Six level resistor tubes on M6 rods span a hot, ventilated cage. An upright at each end holds them, about 3 kg per upright.

Sizes are from the cage's centre plane, the wall and mid-height.
- Rods: heights -175, -105, -35, 35, 105 and 175, alternately 108 and 72 mm from the wall, the lowest at 108.
- Inner face at the rods: 152.8 mm out. Rod ends reach 162.5 mm. On the left the rods slide 0.9 mm as they heat.
- Top and bottom panels: flanges 167 mm out, from heights ±212 to ±240. 4 mm rivets at ±229, 72 and 108 mm from the wall.
- Hood side: 168.5 mm out; rivets flush. Its M5 screws pass at ±220, 95 mm from the wall.
- Left upright: two 4 mm rivets for a switch bracket, 72 mm from the wall, heights -163 and -187, flush outside.
- 3,000 a year; one part for both ends.

Rod nuts need room outside the web, yet the ends must lie flat between panel and hood. So the upright is joggled: the web stands 152.8 mm out, and above and below ±208 mm it steps 14.2 mm outward into two feet. It is punched from 1.5 mm galvanised steel and folded.

The web is 60 mm wide. Lips 14 mm deep and 400 mm long stiffen it, point outward away from live parts, and stay 1.7 mm inside the hood.

To fit either end, it carries both the rod pattern and its mirror image, twelve 6.6 mm rod holes in all. That is loose enough for an M6 rod to slide. Eleven 10 × 30 mm slots run up the middle between the two columns of holes. The foot and bracket rivets are countersunk on the outside.

The model, in CadQuery:

```python
"""Carrier."""

import cadquery as cq

SHEET = 1.5
WIDTH, HEIGHT, DEPTH = 340, 480, 180
SLOT_L, SLOT_W, SLOT_PITCH = 30, 10, 33
BORDER = 20
CARRIER_SCREW_Y = -95
INSIDE_X = WIDTH / 2 - SHEET
RAIL_H = 476
RIVET_HOLE = 4.1
RIVET_HEAD = 7.5
RIVET_CONE = 120
RIVET_INSET = 11
TUBES, TUBE_PITCH, STAGGER = 6, 70, 36
TUBE_L = 280
CAP_SINK = 6
SPRING_L = 12
CLEAR = {3: 3.4, 4: 4.5, 5: 5.5, 6: 6.6}
NUT_H = {5: 4.7, 6: 5.2}
WASHER_T = 1.6
CAP_SEAT_X = TUBE_L / 2 - CAP_SINK
CARRIER_X = CAP_SEAT_X + WASHER_T + SPRING_L + NUT_H[6]
CARRIER_W, CARRIER_STEP_Z, CARRIER_LIP, CARRIER_LIP_L = 60, 208, 14, 400
SWITCH_Z = -2.5 * TUBE_PITCH
SWITCH_SPAN = 24
MID_Y = -DEPTH / 2
SCREW_Z = HEIGHT / 2 - BORDER
CARRIER_SCREWS = [(CARRIER_SCREW_Y, z) for z in (-SCREW_Z, SCREW_Z)]
RIVET_Z, ROD_Y = HEIGHT / 2 - RIVET_INSET, (MID_Y - STAGGER / 2, MID_Y + STAGGER / 2)
CARRIER_RIVETS = [(y, z) for z in (-RIVET_Z, RIVET_Z) for y in ROD_Y]
BRACKET_RIVETS = [(ROD_Y[1], SWITCH_Z + s * SWITCH_SPAN / 2) for s in (-1, 1)]
BRACKET_SINKS = [(y, -z) for y, z in BRACKET_RIVETS]  # the left carrier stands on its head


def spaced(count, pitch):
    return [(i - (count - 1) / 2) * pitch for i in range(count)]


CARRIER_SLOTS = [(MID_Y, z) for z in spaced(11, SLOT_PITCH)]
TUBE_AXES = [(ROD_Y[i % 2], z) for i, z in enumerate(spaced(TUBES, TUBE_PITCH))]
ROD_HOLES = [(y, s * z) for y, z in TUBE_AXES for s in (-1, 1)]  # both sets: one carrier fits either side


def channel(width, base, leg, length, t):
    """A folded U by its outside sizes; the legs rise from the base."""
    outside = (
        cq.Workplane("XY", origin=(base, MID_Y, 0))
        .box(leg, width, length, centered=(False, True, True))
        .edges("|Z and <X")
        .fillet(2 * t)
    )
    inside = (
        cq.Workplane("XY", origin=(base + t, MID_Y, 0))
        .box(leg, width - 2 * t, length, centered=(False, True, True))
        .edges("|Z and <X")
        .fillet(t)
    )
    return outside.cut(inside)


# the stepped strip; the inside radius of its folds is one thickness
half = [
    (CARRIER_X, CARRIER_STEP_Z + SHEET / 2),
    (INSIDE_X - SHEET, CARRIER_STEP_Z + SHEET / 2),
    (INSIDE_X - SHEET, RAIL_H / 2),
    (INSIDE_X, RAIL_H / 2),
    (INSIDE_X, CARRIER_STEP_Z - SHEET / 2),
    (CARRIER_X + SHEET, CARRIER_STEP_Z - SHEET / 2),
]
strip = (
    cq.Workplane("XZ", origin=(0, MID_Y, 0))
    .polyline(half + [(x, -z) for x, z in reversed(half)])
    .close()
    .extrude(CARRIER_W / 2 - 2 * SHEET, both=True)
    .edges("|Y exc (<X or >X or <Z or >Z)")
    .fillet(SHEET)
    .edges("(|Y and (<X or >X)) exc (<Z or >Z)")
    .fillet(2 * SHEET)
)

holes = (
    cq.Workplane("YZ")
    .pushPoints(CARRIER_SLOTS)
    .rect(SLOT_W, SLOT_L)
    .pushPoints(ROD_HOLES + CARRIER_SCREWS)
    .circle(CLEAR[6] / 2)
    .extrude(INSIDE_X)
)

carrier = strip.union(channel(CARRIER_W, CARRIER_X, CARRIER_LIP, CARRIER_LIP_L, SHEET)).cut(holes)
for face, places in ((INSIDE_X, CARRIER_RIVETS), (CARRIER_X + SHEET, BRACKET_SINKS)):
    carrier = (
        carrier.copyWorkplane(cq.Workplane("YZ", origin=(face, 0, 0)))
        .pushPoints(places)
        .cskHole(RIVET_HOLE, RIVET_HEAD, RIVET_CONE, depth=SHEET)
    )

result = carrier
```
